A robot's vacuum gripper has an aluminium body, 270 x 400 mm with 8 mm corner radii, that is hollow below; a 3 mm aluminium plate of the same outline closes it. The joint between them must hold 35 kPa of vacuum, and air must pass freely between hollow and plate inside the rim. The body's rim is 12 mm wide. Twelve M4 screws clamp the plate: with the gripper's centre as datum, eight lie at x = ±129 mm and y = ±55 and ±165 mm, and four at x = ±70 mm and y = ±194 mm. The plate comes off now and then for cleaning, in cardboard dust at 5 to 40 °C. A year's build takes 150 of these seals.

The screws pass through the rim itself, so a flat frame seals better here than a cord, which would need a groove beside them in only 12 mm. I use 1 mm EPDM sheet; it recovers after the plate has been off. Laser cutting needs no die at 150 a year.

The outline follows the body, 270 x 400 mm with 8 mm corners. The window is 246 x 376 mm, so the rubber covers the rim's full 12 mm and leaves the hollow open. The screw holes are 4.5 mm, centred 6 mm from the edge, which leaves 3.75 mm of rubber on each side of them.

Tightened to 0.85 mm at the screws, the sheet is squeezed by 15 % there. Midway between screws up to 140 mm apart, the squeeze fades to almost nothing: 15 % takes at least 0.5 MPa, or 6 N per mm of rim, and a 50 mm strip of the 3 mm plate would bow by 0.8 mm under that. There the vacuum has to pull the plate on and take up its small waves. At 35 kPa, the 40 mm of plate next to the rim alone bring 1.4 N per mm, which is 0.12 MPa on the rubber, over three times the vacuum. The frame is symmetrical, so it can't be fitted the wrong way round.

The model, in CadQuery:

```python
"""Gripper gasket."""

import cadquery as cq

CLEARANCE = {3: 3.4, 4: 4.5, 5: 5.5, 6: 6.6, 8: 9, 10: 11, 12: 13.5}
GRIP_W = 270
GRIP_L = 400
GRIP_R = 8
GRIP_RIM = 12
GASKET_T = 1

GRIP_SCREWS = [(s * (GRIP_W - GRIP_RIM) / 2, y) for s in (-1, 1) for y in (-165, -55, 55, 165)] + [(x, s * (GRIP_L - GRIP_RIM) / 2) for s in (-1, 1) for x in (-70, 70)]
FOAM = (GRIP_W - 2 * GRIP_RIM, GRIP_L - 2 * GRIP_RIM)

window = cq.Workplane("XY").rect(*FOAM).extrude(GASKET_T).edges("|Z").fillet(3)

result = (
    cq.Workplane("XY")
    .rect(GRIP_W, GRIP_L)
    .extrude(GASKET_T)
    .edges("|Z")
    .fillet(GRIP_R)
    .cut(window)
    .faces(">Z")
    .workplane(origin=(0, 0, GASKET_T))
    .pushPoints(GRIP_SCREWS)
    .hole(CLEARANCE[4])
)
```
